When a dry vacuum pump stops, this moving part of its exhaust valve must shut a 12 mm port so that air and dust can't run back to the chamber. With the flat seat as datum, it carries a replaceable FKM washer of 14 × 6 × 1.5 mm on the seat and slides in a 4 mm stainless guide hole that runs from 11 to 20 mm; a spring, 7 mm outside and 6 mm inside, pushes it shut from the guide's near face and is 7.5 mm long in that position. It lifts 3 mm along a horizontal axis inside an 18.5 mm bore, without oil, in damp gas at an estimated 80 °C, and once shut it may hold the full atmosphere against vacuum; yearly need: 1,000.

PTFE suits a stem that must slide dry in a stainless hole. The poppet is turned in one piece and weighs about 1.5 g, so a light spring can move it.

The head is 14 mm across and backs the whole washer, which overlaps the port by 1 mm all round. With vacuum behind it, the atmosphere presses it shut with 0.1 MPa × 113 mm² = 11 N.

The washer sits on a 6 mm neck behind a 7.2 mm button. The rubber stretches over the button, so it can be changed without screws or glue.

Behind the head, a 5.6 mm step centres the spring. It ends 8 mm from the seat and meets the guide after 3 mm of lift, so the spring isn't the stop.

The stem is 3.85 mm thick. Its 0.15 mm of play is more than the PTFE's growth of about 0.03 mm over 60 K. It reaches 22 mm from the seat, so it fills the guide's full length even when shut.

CAD program (build123d, mm):

```python
"""Poppet. Its rubber facing is buttoned on like a tap washer."""

from math import copysign, hypot
from build123d import *

VALVE_LIFT = 3
POPPET_D = 14
POPPET_T = 3.5
STEM_D = 4
SPRING_L = 7.5
FACING_T, FACING_BORE, BUTTON_D, BUTTON_T = 1.5, 6, 7.2, 1.5


def profile(outline, plane=Plane.XY):
    with BuildSketch(plane) as sketch:
        with BuildLine():
            for a, b in zip(outline, [*outline[1:], outline[0]]):
                if len(b) == 3:
                    RadiusArc(a[:2], b[:2], -b[2])
                elif hypot(b[0] - a[0], b[1] - a[1]) > 1e-6:
                    Line(a[:2], b)
        make_face()
    return sketch.sketch


def turned(outline):
    with BuildPart() as part:
        revolve(profile(outline, Plane.XZ), Axis.Z)
    return part.part


def shaft_steps(start, steps):
    """(r, z) along steps (diameter, end, lead) that fall away from start, each ending in a cone of 22 degrees."""
    points = []
    for d, end, lead in steps:
        points += [(d / 2, start), (d / 2, end - copysign(2.5 * lead, end - start)), (d / 2 - lead, end)]
        start = end
    return points


GUIDE_T = 9
POPPET_STEPS = [(POPPET_D, POPPET_T, 0.2), (5.6, POPPET_T + SPRING_L - VALVE_LIFT, 0.2), (STEM_D - 0.15, POPPET_T + SPRING_L + GUIDE_T + 2, 0.6)]

button = [(0, -BUTTON_T), (BUTTON_D / 2, -BUTTON_T), (BUTTON_D / 2, 0), (FACING_BORE / 2, 0), (FACING_BORE / 2, FACING_T)]

result = turned([*button, *shaft_steps(FACING_T, POPPET_STEPS), (0, POPPET_STEPS[-1][1])])
```
